A 10 t rail cart is caught at each end of its track by wedge-shaped stops, and this is the foot of one stop. On top it carries a bent steel roof, 80 mm wide, whose two lower edges touch it 268 mm apart, and an upright 12 mm web midway across, between those edges. Below is a flat rail head 51 mm wide; the foot's inner edge lines up with the head's inner face, because wheel flanges pass 5 mm away. A wheel presses down with 43 kN and pushes along the rail with 20 kN. It is used indoors, and we need 480 a year.

The foot has to join roof, web and rail, so I want something that welds to all three: S235 plate, cut to a plain rectangle. It is 80 mm wide like the roof and 280 mm long, which leaves 6 mm beyond each of the roof's edges for the weld.

The web stands 34 to 46 mm from the inner edge and so lies over the 51 mm rail head. The wheel's load passes straight down through the foot and hardly bends it, and 6 mm is enough. The outer 29 mm overhangs the head and leaves a corner underneath for a fillet weld. One 4 mm weld along that corner is 2.8 mm thick at its throat and takes the 20 kN push at 20,000 / (280 x 2.8) = 26 MPa. Rail steel is high in carbon, so the head must be preheated for this weld, or it can crack beside it and let the stop come loose. No holes are needed.

The model, in FreeCAD:

```python
"""Wedge sole."""

import FreeCAD as App
import Part
from FreeCAD import Vector

WEDGE_L = 280
WEDGE_W = 80
WEDGE_T = 6

result = Part.makeBox(WEDGE_L, WEDGE_W, WEDGE_T, Vector(0, -WEDGE_W / 2, -WEDGE_T / 2))
Part.show(result)
```
